The player moves the bell selector with this knob, on the left wall of a metronome. It must look like metal, and come off by hand, because the case can't be lifted while it is on.

Datum: the wall's outer surface, carried across the middle of its slot. The wall leans inward 12.2° and is 2.2 mm thick, but 1.8 mm round the slot, where a field of 24.5 x 12 mm is sunk 0.4 mm. The slot is 20.2 mm long and 4.4 mm high. Behind it a steel tongue, 3.6 mm wide and 1.6 mm thick, points outward; its tip is 2.8 mm inside the datum, and it keeps that width for 7 mm. The tongue swings through 30° about an upright axis 26.3 mm inside the wall and 15.5 mm to the rear of the tongue's centreline, and the slot's ends limit the travel. These places hold at the front setting, where the tongue points straight out, 6.8 mm in front of the slot's middle; at the rear setting its tip stands 1.8 mm outside the datum.

Thumb force is up to 10 N along the slot. Dry hands, indoor use; 50,000 a year.

Moulded ABS with a chrome finish gives the metal look at little cost, and it can flex enough for a push fit.

The head is an upright oval, 12.2 mm high, 8.2 mm along the slot and 3 mm thick, with a domed face. It is tilted 12.2° to lie parallel to the wall at the front setting, where its back stands 2.4 mm clear; at the rear one it has turned by 30°, and the middle of its back stands 6.3 mm clear.

The stem, 5.8 x 3.9 mm, passes through the slot with 0.25 mm above and below, and its sides meet the slot's ends as stops. It reaches 5 mm over the tongue.

The hole is 3.7 mm wide and 1.75 mm high, with four small crush ribs that leave 1.5 mm between them. On a tongue of exactly 1.6 mm they yield 0.1 mm in all as the knob goes on. That grips without a screw, and still lets the knob be pulled off.

The hole's size allows for the tolerances of sheet and plating. Sheet 0.08 mm over its size comes to 1.70 mm with its plating, 0.06 mm too much for a hole 1.64 mm high; here it has 0.05 mm to spare, and the ribs yield 0.20 mm. Sheet 0.08 mm under its size comes to 1.54 mm, and the ribs still yield 0.04 mm. A hole 3.6 mm wide would leave the tongue no play; this one leaves 0.1 mm.

The part in FreeCAD (millimetres):

```python
"""Knob.

Origin: the middle of the head's back, 2.4 mm outside the wall's surface; X runs along the slot, Y up and Z outward.
KNOB_X, STEM_END and TONGUE_END are measured from the metronome's middle, with the wall's surface at -56.3.
"""

import math
import FreeCAD as App
import Part
from FreeCAD import Vector

BASE, TOP = 119, 35
Z_BASE = 10
Z_EAVE = 204
SLOPE = (BASE - TOP) / 2 / (Z_EAVE - Z_BASE)
PLAY = (0.1, 0.15)  # the hole's, over the tongue's width and thickness; takes up sheet and plating tolerances
SHEET = 1.6
KNOB_X = -58.7
KNOB = (8.2, 12.2, 3)
STEM = (5.8, 3.9)
STEM_END = -48.5
TONGUE_W = 3.6
TONGUE_END = -53.5
CRUSH = 0.1
CRUSH_R = 0.5
TILT = math.degrees(math.atan(SLOPE))

w, h, t = KNOB
rim = (h / 2 - 0.1, t - 1.2)
# the domed top is level at the axis and runs down to the rim
dome_r = (rim[0] ** 2 + (t - rim[1]) ** 2) / (2 * (t - rim[1]))
half = math.asin(rim[0] / dome_r) / 2
dome_mid = (dome_r * math.sin(half), t - dome_r * (1 - math.cos(half)))

top = Vector(0, 0, t)
rim_point = Vector(rim[0], 0, rim[1])
outline = Part.makePolygon([top, Vector(0, 0, 0), Vector(h / 2, 0, 0), rim_point])
dome = Part.Arc(rim_point, Vector(dome_mid[0], 0, dome_mid[1]), top).toShape()
head = Part.Face(Part.Wire(outline.Edges + [dome])).revolve(
    Vector(0, 0, 0), Vector(0, 0, 1), 360
)
rim_edges = [
    e for e in head.Edges if all(abs(v.Z - rim[1]) < 1e-6 for v in e.Vertexes)
]
head = head.makeFillet(0.8, rim_edges)
squeeze = App.Matrix()
squeeze.scale(w / h, 1, 1)
oval = head.transformGeometry(squeeze)


def stem_section(z, r):
    """The stem's outline at height z, with corner radius r."""
    x, y = STEM[0] / 2 - 0.8, STEM[1] / 2 - 0.8
    corners = [(x, y, 0), (-x, y, 90), (-x, -y, 180), (x, -y, 270)]
    arcs = [
        Part.makeCircle(r, Vector(cx, cy, z), Vector(0, 0, 1), a, a + 90)
        for cx, cy, a in corners
    ]
    edges = []
    for i, arc in enumerate(arcs):
        start = arcs[i - 1].Vertexes[-1].Point
        edges += [Part.makeLine(start, arc.Vertexes[0].Point), arc]
    return Part.Wire(edges)


end_z = KNOB_X - STEM_END
narrowing = (0.8 - end_z) * math.tan(math.radians(0.5))
stem = Part.makeLoft(
    [stem_section(0.8, 0.8), stem_section(end_z, 0.8 - narrowing)], True, True
)

# crush ribs grip the lever's tongue; the knob pulls off to open the case
depth = STEM_END - TONGUE_END + 0.3
rib_x = TONGUE_W / 4
rib_y = (SHEET - CRUSH) / 2 + CRUSH_R
ribs = [
    Part.makeCylinder(CRUSH_R, depth, Vector(x, y, end_z))
    for x in (-rib_x, rib_x)
    for y in (-rib_y, rib_y)
]
pocket_w, pocket_t = TONGUE_W + PLAY[0], SHEET + PLAY[1]
pocket = Part.makeBox(
    pocket_w, pocket_t, depth, Vector(-pocket_w / 2, -pocket_t / 2, end_z)
).cut(ribs)

# the oval head lies parallel to the wall
oval = oval.rotated(Vector(0, 0, 0), Vector(1, 0, 0), -TILT)
result = oval.fuse(stem).cut(pocket)
Part.show(result)
```
